Pairs of M6 screws hold thin-walled aluminium box tubes down on the corner blocks of a drone. The screws stand inside the tube and pull on its 3 mm floor. A part is needed under their heads to spread that pull.

- Screws: M6 × 16, 30 mm apart, heads 10 mm across. The floor's holes are 6.6 mm.
- At least 8 mm of each screw must reach the block below.
- Inside of the tube: 14 mm wide, 49 mm high.
- Along the tube there are 24 mm each way from the middle of the pair.
- It goes in from the tube's open end.
- Worst pull: about 5.5 kN on one screw.
- 800 a year.

Under a bare head, 5.5 kN would press on a ring of 44 mm², or 124 MPa on soft extrusion, and would dish the floor between the walls. One bar under both heads spreads the load over about 530 mm²: with both screws at their worst that is 21 MPa.

The bar is 13 mm wide in the 14 mm tube, so it reaches almost to both walls and still slides in. At 46 mm it runs 8 mm past each screw and stays inside the 48 mm available.

It is 4 mm thick, which leaves 16 - 4 - 3 = 9 mm of thread in the block. 7075-T6 takes the pressure under the heads without denting. A flat outline with two 6.6 mm holes is a plain laser job, with no bending or tapping.

The model, in CadQuery:

```python
"""Clamp bar."""

import cadquery as cq

BOLT_PITCH, CLAMP_BAR = 30, (46, 13, 4)  # a bar in the tube spreads the pull of each pair of corner bolts to its walls
M6_CLEAR = 6.6

result = (
    cq.Workplane("XY")
    .box(*CLAMP_BAR, centered=(True, True, False))
    .edges("|Z")
    .fillet(2)
    .faces(">Z")
    .workplane(origin=(0, 0, CLAMP_BAR[2]))
    .rarray(BOLT_PITCH, 1, 2, 1)
    .hole(M6_CLEAR)
)
```
